Under a racing drone's base plate hangs a battery of 155 g, pulled up by a strap. The craft lands on it. Something must lie between plate and battery.

- It keeps the battery from sliding and softens landings.
- The battery is 72 x 35 mm, centred 2.5 mm behind the plate's centre, with a soft case.
- The plate offers a flat strip 16 mm wide, from 30 mm ahead of its centre to 35 mm behind, and is wider near the middle.
- Among the plate's hexagonal openings, 7.5 mm across, one lies at its centre and one 21 mm ahead; the part leaves these two open.
- Four flush screw heads, 6.7 mm across, lie on a 30.5 mm square about the centre and must stay reachable with this part in place.
- It is taped to the plate and sees sun, dust and 0 to 35 °C.
- One to each craft, 300 a year.

Grip and cushioning ask for rubber, and EPDM stands sunlight. It is cut to a programmed outline from 3 mm sheet, so there is no die to pay for.

The outline joins two shapes. A strip 16 mm wide follows the plate for its full 65 mm, so the battery rests along nearly its whole length and doesn't rock. Across the middle a patch of 23 x 33 mm adds width and grip. The screw heads leave 30.5 - 6.7 = 23.8 mm between them, so the patch passes with 0.4 mm on each side and the screws can be turned without peeling the pad off.

Outer corners are rounded to 3 mm. Two hexagonal openings, 7.5 mm across, lie at the centre and 21 mm ahead of it.

The part in build123d (millimetres):

```python
"""Battery pad."""

from build123d import *

PAD_W = 23
PAD_L = 33
PAD_T = 3
PAD_R = 3
KEEL_W, KEEL_FRONT, KEEL_REAR, KEEL_CELL_Y = 16, -30, 35, -21  # the plate's strip, measured from the plate's centre; -y is ahead
ROUT_R = 1.3
CORE_CELL = 7.5


def cell(across, corner):
    with BuildSketch(mode=Mode.PRIVATE) as hexagon:
        RegularPolygon(across / 2, 6, major_radius=False, rotation=30)
        fillet(hexagon.vertices(), corner)
    return hexagon.sketch


def keel_face():
    with BuildSketch(mode=Mode.PRIVATE) as keel, Locations((0, (KEEL_FRONT + KEEL_REAR) / 2)):
        RectangleRounded(KEEL_W, KEEL_REAR - KEEL_FRONT, PAD_R)
    return keel.sketch


with BuildSketch() as outline:
    RectangleRounded(PAD_W, PAD_L, PAD_R)
    add(keel_face())
with BuildPart() as pad:
    with BuildSketch():
        add(outline.sketch)
        with Locations((0, 0), (0, KEEL_CELL_Y)):
            add(cell(CORE_CELL, ROUT_R), mode=Mode.SUBTRACT)
    extrude(amount=PAD_T)

result = pad.part
```
